Along the treble edge of a guitar's soundboard, the plate's end grain and its glue line to the side need covering and guarding against knocks and damp. The strip lies in a rebate 1.5 mm deep and 6.05 mm high, measured from the top's outer face, which is arched across to 12 m radius. The soundboard is 2.8 mm thick. From the tail's centre the body's outer line runs 32 mm straight, then through arcs of 320 mm radius over 9 degrees, 115 over 68 and 185 over 48; 49 straight; 69 over 58, bending the other way; 27 straight; then 95 over 26, 81 over 72 and 150 over 15, and straight to the neck. The strip stops 14.9 mm short of the neck's centreline. The player's leg touches this edge. 400 are needed each year.

Maple is harder than the usual soundboard woods, so it takes the knocks, and it can be bent hot. The strip is 1.5 mm thick in the plane of the bend. At the tightest arc, 69 mm, its outer fibres stretch by about 0.75/69 = 1.1 per cent, which heated maple accepts.

It is 6 mm high, so it covers the 2.8 mm plate and laps 3.2 mm down the side, well past the glue line. The remaining 0.05 mm of the rebate is for glue. A bent strip is straight-edged and the soundboard is not, but the 12 m arch falls only 181²/(2 × 12000) = 1.4 mm from its crest to the body's widest point. The strip is sprung edgewise by that much on to the rebate's floor, taped while the glue sets, and its upper edge is then scraped flush with the soundboard. The outer upper corner is rounded to 1 mm, for the player's leg and because a sharp corner would dent and shed its varnish.

CAD program (FreeCAD, mm):

```python
"""Treble top binding."""

import math
import FreeCAD as App
import Part
from FreeCAD import Vector

OUTLINE = [(32, 320, 9), (0, 115, 68), (0, 185, 48), (49, 69, -58), (27, 95, 26), (0, 81, 72), (0, 150, 15)]
TOP_R = 12000
SIDE_T = 2.3
BINDING_T = 1.5
BINDING_H = 6
BINDING_R = 1
TENON_L = 16
TENON_W = 36
DOVETAIL = 14


def tan(degrees):
    return math.tan(math.radians(degrees))


def polar(length, degrees):
    return Vector(length * math.cos(math.radians(degrees)), length * math.sin(math.radians(degrees)), 0)


def half(inset):
    """The treble half of the body's outline, drawn in by inset, as a block."""
    start = Vector(0, inset, -2 * BINDING_H)
    here = start
    edges = []
    way = 0
    for straight, radius, angle in OUTLINE:
        if straight:
            end = here + polar(straight, way)
            edges.append(Part.LineSegment(here, end).toShape())
            here = end
        r = radius - inset * math.copysign(1, angle)
        middle = here + polar(2 * r * math.sin(math.radians(abs(angle) / 4)), way + angle / 4)
        end = here + polar(2 * r * math.sin(math.radians(abs(angle) / 2)), way + angle / 2)
        edges.append(Part.Arc(here, middle, end).toShape())
        here = end
        way += angle
    top = Vector(0, here.y, here.z)
    edges.append(Part.LineSegment(here, top).toShape())
    edges.append(Part.LineSegment(top, start).toShape())
    return Part.Face(Part.Wire(edges)).extrude(Vector(0, 0, 3 * BINDING_H))


def arch(x, lift):
    """Height at x of the top's arch, lift inside its outside."""
    return math.sqrt((TOP_R - lift) ** 2 - x**2) - TOP_R


body = half(0)
wall = half(BINDING_T)
BODY_L = max(v.Y for v in body.Vertexes)
TENON_GAP = TENON_W / 2 - (TENON_L - SIDE_T) * tan(DOVETAIL) + 0.3  # half the opening in the sides, at the top

# A layer that follows the top's arch
a = Vector(-200, -BODY_L, arch(200, 0))
b = Vector(200, -BODY_L, arch(200, 0))
c = Vector(200, -BODY_L, arch(200, BINDING_H))
d = Vector(-200, -BODY_L, arch(200, BINDING_H))
profile = Part.Wire([
    Part.Arc(a, Vector(0, -BODY_L, 0), b).toShape(),
    Part.LineSegment(b, c).toShape(),
    Part.Arc(c, Vector(0, -BODY_L, -BINDING_H), d).toShape(),
    Part.LineSegment(d, a).toShape(),
])
layer = Part.Face(profile).extrude(Vector(0, 3 * BODY_L, 0))

neck = Part.makeBox(2 * TENON_GAP, 40, 8 * BINDING_H, Vector(-TENON_GAP, BODY_L - 20, -4 * BINDING_H))

strip = body.cut(wall).cut(neck).common(layer)


def outer_top(edge):
    """Whether an edge runs along the outside of the strip, at the top."""
    middle = edge.valueAt((edge.FirstParameter + edge.LastParameter) / 2)
    gap = wall.distToShape(Part.Vertex(middle))[0]
    return middle.z > -BINDING_H / 3 and gap > BINDING_T - 0.1


result = strip.makeFillet(BINDING_R, [e for e in strip.Edges if outer_top(e)])
Part.show(result)
```
